Two hollow floats hold up an underwater vehicle, and each needs its front end closed for good. The float's body is a tube of aluminium 6061-T6, 140 mm outside and 134 mm inside, cut square; take that cut as the datum. Air is sealed inside at normal pressure, and the sea presses with 1.0 MPa at 100 m, which is 15 kN on this end. A leak would sink the vehicle, and nobody can get inside once it is shut. Lines and the vehicle's own tether drag over the float, so it must not snag or cut them. Air for the closing operation escapes at the other end. Salt water, 0 to 40 °C; twenty a year.

At this size a flat end is simple and strong enough. The disc is 140 mm across and 8 mm thick outside the tube, with a solid spigot 4 mm deep inside it. That makes 12 mm over nearly the whole span: 1.24 × (68.5/12)² = 40 MPa. With 8 mm alone it would be 91 MPa, which is a lot next to a weld.

The spigot is 133.4 mm, so it drops into the bore with 0.3 mm all round, centres the disc and backs the weld. A 1 mm chamfer helps it in. The outer edge is rounded to 4 mm, so ropes slide off.

It is turned from a sawn blank of 6061-T6, which welds to an aluminium tube. There is no hole in it, and so no seal to fail.

CAD program (CadQuery, mm):

```python
"""Float nose."""

import cadquery as cq

EDGE = 0.5  # broken edges and lead-ins
FLOAT_D = 140
FLOAT_EDGE = 4
FLOAT_WALL = 3
FLOAT_END_T = 8
FLOAT_SPIGOT = 4
FLOAT_PLAY = 0.6

spigot = FLOAT_D - 2 * FLOAT_WALL - FLOAT_PLAY
end = (
    cq.Workplane("XY")
    .circle(FLOAT_D / 2)
    .extrude(FLOAT_END_T)
    .faces(">Z")
    .edges()
    .fillet(FLOAT_EDGE)
)
end = end.union(
    cq.Workplane("XY")
    .circle(spigot / 2)
    .extrude(-FLOAT_SPIGOT)
    .faces("<Z")
    .edges()
    .chamfer(2 * EDGE)
)

result = end
```
